Two levelling rods of a robot arm each swing on a fixed pin that stands out from one side of a casting, once in iron and once in aluminium. Both castings have a 26 mm bore, 86 mm long, open at both ends; in the iron one its back end lies at the floor of a 40 mm counterbore, 28 mm deep. Beyond its face come a 6.5 mm spacer and two 6005 ball bearings (25 mm bore, 12 mm wide each), whose inner rings must be clamped with a washer and an M8 screw. The rod pulls with up to 9 kN, 18.5 mm from the casting's face, and the pin must not work loose as it reverses. At two per robot, 600 are made a year.

As a cantilever the pin sees 9,000 N x 18.5 mm = 167 N m at the casting's face. On 25 mm that is 167,000 / 1,534 = 109 MPa, comfortable for heat-treated 42CrMo4.

It is pressed in with 0.045 mm of interference along nearly the whole bore, so reversing loads find no play. The pressed part is 26 mm and the journal 25, so the journal slides through the bore untouched when the pin is driven in from behind. A head 36 mm across and 6 mm thick ends the stroke and fixes how far the journal stands out.

Spacer and bearings add up to 30.5 mm; the journal ends 0.3 mm short of that, so the washer clamps the rings and not the pin. Both seats are turned in one chucking, which keeps them concentric, and then ground. The pin is blackened against rust.

CAD program (build123d, mm):

```python
"""Horn pin."""

import math
from typing import NamedTuple
from build123d import *

UP = (0, 0, 1)
FAR = (0, 1, 0)
FRONT = (1, 0, 0)


class Holes(NamedTuple):
    """Like holes that start at spots, on a face that looks along way."""
    spots: list
    way: tuple
    d: float
    depth: float
    pitch: float = 0  # tapped, if not 0
    through: bool = False
    seat: tuple = ()  # diameter and height of a counterbore or spot face over the spot


def plane(at, way):
    """The plane at a point that looks along way."""
    return Plane(at, x_dir=FRONT if abs(way[0]) < 1e-6 else Vector(FAR if abs(way[2]) > 1e-6 else UP).cross(Vector(way)), z_dir=way)


PITCH = {3: 0.5, 4: 0.7, 5: 0.8, 6: 1, 8: 1.25, 10: 1.5, 12: 1.75, 16: 2}
RUN_OUT = 3  # pitches of drilled hole under a blind thread
BALL = (25, 47, 12)
EYE_FLOOR = 2.5
EYE_GAP = 4
HORN_GRIP = 86
PIN_HEAD_T = 6
PIN_TIGHT = 0.045
PIN_THREAD = 18
PIN_SEAT = 26
JOURNAL_PLAY = 0.013  # g6


def tapped(spots, way, d, depth, through=False):
    return Holes(spots, way, d, depth, PITCH[d], through)


def outline(corners):
    """The face inside the corners (x, y); a third number rounds that corner."""
    edges, ends = [], []
    for before, (x, y, *r), after in zip(corners[-1:] + corners[:-1], corners, corners[1:] + corners[:1]):
        p = Vector(x, y)
        a, b = (Vector(*before[:2]) - p).normalized(), (Vector(*after[:2]) - p).normalized()
        half = math.radians(a.get_angle(b)) / 2
        run = r[0] / math.tan(half) if r else 0
        ends.append((p + a * run, p + (a + b).normalized() * r[0] * (1 / math.sin(half) - 1) if run else None, p + b * run))
    for (start, mid, end), following in zip(ends, ends[1:] + ends[:1]):
        if mid is not None:
            edges.append(Edge.make_three_point_arc(start, mid, end))
        if (following[0] - end).length > 1e-6:
            edges.append(Edge.make_line(end, following[0]))
    face = Face(Wire(edges))
    return face if face.normal_at().Z > 0 else outline(corners[::-1])


def turn(profile, at=(0, 0, 0), way=UP, mode=Mode.ADD):
    """Revolves the corners (radius, height) about the axis through at."""
    return revolve(plane(at, way).location * (Plane.XZ * outline(profile)), Axis(at, way), mode=mode)


def tap_drill(holes):
    return round(holes.d - holes.pitch + 0.001, 1)


def drill(*groups):
    tools = []
    for holes in groups:
        r, core = holes.d / 2, tap_drill(holes) / 2
        end = -holes.depth - RUN_OUT * holes.pitch
        mouth = [(0, holes.seat[1] + 1), (holes.seat[0] / 2, holes.seat[1] + 1), (holes.seat[0] / 2, 0), (r, 0)] if holes.seat else [(0, 1), (r, 1)]
        if holes.through:
            floor = [(r, -holes.depth - 1), (0, -holes.depth - 1)]
        else:
            floor = [*([(r, -holes.depth), (core, -holes.depth)] if holes.pitch else []), (core, end), (0, end - 0.6 * core)]
        tool = Solid.revolve(Plane.XZ * outline(mouth + floor), 360, Axis.Z)
        tools += [plane(spot, holes.way).location * tool for spot in holes.spots]
    add(tools, mode=Mode.SUBTRACT)


def pin_profile(d, hole, grip, seat):
    """A headed pin that is pressed through grip and carries its bearings on seat; it ends short of them, so the end screw clamps."""
    r, pressed, head, end = (d - JOURNAL_PLAY) / 2, (hole + PIN_TIGHT) / 2, hole / 2 + 5, seat - 0.3
    return [(0, -grip - PIN_HEAD_T), (head - 1, -grip - PIN_HEAD_T), (head, 1 - grip - PIN_HEAD_T), (head, -grip), (pressed, -grip), (pressed, -2), (r, 0), (r, end - 1), (r - 1, end), (0, end)]


def end_tap(profile):
    return tapped([(0, 0, profile[-1][1])], UP, 8, PIN_THREAD)


EYE_STACK = EYE_FLOOR + 2 * BALL[2]  # where the end washer lies, from the side of the rod's eye that faces the casting
HORN_PIN = pin_profile(BALL[0], PIN_SEAT, HORN_GRIP, EYE_GAP + EYE_STACK)


def turned(profile, *holes):
    with BuildPart() as part:
        turn(profile)
        if holes:
            drill(*holes)
    return part.part


result = turned(HORN_PIN, end_tap(HORN_PIN))
```
